This is the middle section of a 110 mm robot joint. It holds the motor's stator and joins the front plate to the brake carrier. Distances run back from its front face; angles are seen from the rear.
- Both neighbours are 110 across and centre by 89.98 spigots, 4 long, at 0 and 34.5. A 1.5 mm O-ring lies round each spigot. Each neighbour holds one of the rotor shaft's two bearings, and the rotor runs midway between them.
- Stator: 85 across, 12 long, from 4.3 to 16.3, bonded. Its windings reach 81 across and up to 4 beyond the ends. A 2 mm pin, 6 long, clocks it at 180°, radius 42.8.
- Behind it, from 21.4, sits a brake 84 across.
- From the front: twelve M4 screws on a 102 circle, every 30° from 0°, reaching 9.3 in, each clamping with 3.9 kN.
- From the rear, same circle: four M3 at 15° and every 90°, reaching 6 in; a 3 mm dowel at 40°, reaching 4.25 in.
- Motor torque peaks at 3 N m. IP54. 1,000 a year.

The rotor's air gap depends on the stator running true to both spigots, as an offset at either one moves the rotor by half as much. So the stator seat and front register are turned in one chucking, and the rear register is then turned with the part held by the front one, true to it within 0.02. The part is 6061 bar: light, easily cut and free of tooling cost.

The seat is 85.06, which leaves 0.06 for the bond. The stator stops on a shoulder of 83 bore, 3 long, that still clears the 81 windings. Behind it the bore opens to 90, which takes the brake and serves as the rear register. The pin lies partly in the seat's wall, in a 2.06 hole.

Each end has a 94 recess, 1.2 deep, which squeezes the 1.5 cord by 20 %.

The wall is 10 thick at the registers, enough for both sets of screws. The M4 threads are 11 deep. Over 9.3 of engagement, taking half the thread's cylinder as metal, 3,900 / (π × 4 × 9.3 / 2) = 67 N/mm² of shear, which 6061-T6 carries. The rear dowel's hole is 3.1, loose, because the spigot does the centring.

CAD program (build123d, mm):

```python
"""Motor housing."""

import math
from build123d import *

BODY_D = 110
RING_L = 18.5
BRIM_L = 3
PLATE_L = 4.2
HOUSING_L = 34.5
Z_RING = 18
Z_BRIM = Z_RING + RING_L
Z_PLATE = Z_BRIM + BRIM_L
Z_HOUSING = Z_PLATE + PLATE_L
SEAM = 0.3
LEAD = 0.5
FIXED_R, FIXED_HOLES = 51, range(0, 360, 30)  # the front screws: 12 x M4 on 102
PITCH = {2: 0.4, 2.5: 0.45, 3: 0.5, 4: 0.7}
TAP_DRILL = {2: 1.6, 2.5: 2.05, 3: 2.5, 4: 3.3}
BOND = 0.06
SPIGOT_D = 90
DOWEL_HOLE = 3.1
DOWEL_DEPTH = 5
SEAM_DOWEL_AT = (FIXED_R, 40)
GROOVE_W = 2
GROOVE_DEPTH = 1.2
RECESS_D = SPIGOT_D + 2 * GROOVE_W
STATOR_D = 85
STACK_L = 12
Z_STATOR = 48
STATOR_DOWEL_R, STATOR_DOWEL_D, STATOR_DOWEL_L = 42.8, 2, 6  # lies in the stator's groove, under its leads
WINDOW_AT = 180
HOUSING_M4, HOUSING_M3 = 11, 7  # thread depths
BAND_SCREWS = range(15, 360, 90)
STATOR_AT = Z_STATOR - Z_HOUSING
STATOR_STOP = STATOR_AT + STACK_L
HOUSING_SECTION = (
    [(BODY_D, 0, LEAD), (BODY_D, HOUSING_L, SEAM)],
    [(RECESS_D, 0), (RECESS_D, GROOVE_DEPTH), (SPIGOT_D, GROOVE_DEPTH, SEAM), (SPIGOT_D, STATOR_AT), (STATOR_D + BOND, STATOR_AT, LEAD),
     (STATOR_D + BOND, STATOR_STOP), (STATOR_D - 2, STATOR_STOP), (STATOR_D - 2, STATOR_STOP + 3, SEAM), (SPIGOT_D, STATOR_STOP + 3),
     (SPIGOT_D, HOUSING_L - GROOVE_DEPTH, SEAM), (RECESS_D, HOUSING_L - GROOVE_DEPTH), (RECESS_D, HOUSING_L)])


def polar(r, angle):
    return r * math.cos(math.radians(angle)), r * math.sin(math.radians(angle))


def spots(r, angles, z=0):
    """Places on a circle, each with its x pointing outward."""
    return [Pos(*polar(r, a), z) * Rot(0, 0, a) for a in angles]


def from_front(r, angles, z=0):
    """The same places, for holes and screws that enter from the front."""
    return [spot * Rot(180, 0, 0) for spot in spots(r, angles, z)]


def contours(section):
    """The outside and inside of a turned section as (radius, z), front to rear, with the chamfers cut."""
    outside, inside = section
    loop = [*outside, *reversed(inside)]
    corners = []
    for k, (d, z, *chamfered) in enumerate(loop):
        here = Vector(d / 2, z)
        beside = [Vector(n[0] / 2, n[1]) for n in (loop[k - 1], loop[(k + 1) % len(loop)])]
        ends = [here + (n - here).normalized() * chamfered[0] for n in beside] if chamfered else [here]
        corners.append([(round(p.X, 4), round(p.Y, 4)) for p in ends])
    return sum(corners[:len(outside)], []), sum(corners[len(outside):], [])[::-1]


def half(section):
    """The sketch that is revolved."""
    outside, inside = contours(section)
    with BuildSketch(Plane.XZ) as sketch:
        Polygon(*outside, *reversed(inside), align=None)
    return sketch.sketch


def drill_depth(d, thread):
    return thread + 2 * PITCH[d]


def tapped_hole(d, thread):
    """A blind thread, with the tap drill running on beneath it."""
    CounterBoreHole(TAP_DRILL[d] / 2, d / 2, thread, drill_depth(d, thread))


with BuildPart() as housing:
    revolve(half(HOUSING_SECTION), Axis.Z)
    with Locations(from_front(FIXED_R, FIXED_HOLES)):
        tapped_hole(4, HOUSING_M4)
    with Locations(spots(FIXED_R, BAND_SCREWS, HOUSING_L)):
        tapped_hole(3, HOUSING_M3)
    with Locations((*polar(*SEAM_DOWEL_AT), HOUSING_L)):
        Hole(DOWEL_HOLE / 2, DOWEL_DEPTH)
    with Locations(from_front(STATOR_DOWEL_R, [WINDOW_AT], STATOR_AT)):
        Hole((STATOR_DOWEL_D + BOND) / 2, STATOR_DOWEL_L)

result = housing.part
```
